- Twelve of these stand in a row at 9 mm pitch in a pipette. A piston moves air in each, and a disposable tip sits on its lower end.
- Heights count from that end. The tip needs a cone 4.75 mm across at 0, widening 0.07 mm per mm, and seats 7 mm up. A 3.2 × 1 mm O-ring at 3.9 mm seals it.
- 16 mm of stroke must sweep 201 µL, within 1%. The seal's edge runs from 16.1 to 36 mm.
- The housing has 6.12 mm holes in a floor, whose top is at 24.8 mm, and in a rib, whose underside is at 35.5 mm. A 6 × 1 mm O-ring on the floor, squeezed to 0.8 mm, pushes the cylinder up against the rib.
- 2.2 mm screws cross midway between some cylinders at 30.5 mm.
- The pushbar descends to 42.9 mm.
- A stripper pushes the tips off. Its floor has 5.9 mm holes round the cylinders, and slides 10 mm down from rest, where its top is at 14 mm.
- A tip pushes up with 15 N.
- All twelve may weigh 68 g.
- Ethanol, 121 °C steam; 60,000 a year.

The bore sets the volume: 201 µL over 16 mm needs 4 mm, and 0.01 mm more would add 0.5%. One polished pin moulds it without taper. An unsplit sleeve forms the cone, and the O-ring's groove is turned afterwards, so no mould seam crosses a seal.

PVDF stands steam and ethanol. The twelve have 9.2 cm³, which in steel would be 73 g, over the limit.

- **Passage:** the bore can't continue into the cone, as the groove's floor is only 3.2 mm across. A passage of 1.3 to 2 mm leaves over 0.8 mm of wall there.
- **Flanges:** two, 8.2 mm across, which leaves 0.8 mm to the next cylinder. The lower one sits on the squeezed ring. The upper one meets the rib and takes the tip's push.
- **Barrel:** 6 mm between the flanges, which lets the screws pass. Up to 14.3 mm the cylinder is at most 5.53 mm across, which clears the stripper's holes by 0.18 mm all round.
- **Top:** it ends at 42 mm, below the pushbar, and flares to 4.4 mm to lead the seal in.

The model, in CadQuery:

```python
"""Cylinder."""

import cadquery as cq

WALL = 1.5
BORE = 4
HOUSING_Z = 23.3
RIB_H = 12.2
CONE_D, CONE_TAPER, CONE_L, BARREL_D, BARREL_Z, CYLINDER_L, CYLINDER_FLANGE_D = 4.75, 0.07, 10, 6, 14.3, 42, 8.2
ORING_Z = 3.9
ORING_D = 3.2
ORING_GROOVE = 1.3
BORE_Z, PASSAGE = 15, (1.3, 2)
SEAT_GAP = 0.8


def revolved(*points):
    """A solid about Z from its half section (radius, height)."""
    return cq.Workplane("XZ").polyline(points).close().revolve(360, (0, 0, 0), (0, 1, 0))


cone = lambda z: ((CONE_D + CONE_TAPER * z) / 2, z)
r, flange, low, high = BARREL_D / 2, CYLINDER_FLANGE_D / 2, HOUSING_Z + WALL + SEAT_GAP, HOUSING_Z + RIB_H
under, over = ORING_Z - ORING_GROOVE / 2, ORING_Z + ORING_GROOVE / 2

result = (
    revolved((PASSAGE[0] / 2, 0), cone(0), cone(CONE_L), (cone(CONE_L)[0] + 0.04, BARREL_Z), (r, BORE_Z),
             (r, low), (flange, low), (flange, low + WALL), (r, low + WALL), (r, high - WALL), (flange, high - WALL), (flange, high - 0.3), (flange - 0.3, high), (r, high),
             (r, CYLINDER_L), (BORE / 2 + 0.2, CYLINDER_L), (BORE / 2, CYLINDER_L - 1), (BORE / 2, BORE_Z), (PASSAGE[1] / 2, BORE_Z - 1))
    .faces("<Z")
    .edges(cq.selectors.RadiusNthSelector(-1))
    .fillet(0.7)
    .cut(revolved((ORING_D / 2, under), (r, under), (r, over), (ORING_D / 2, over)))
)
```
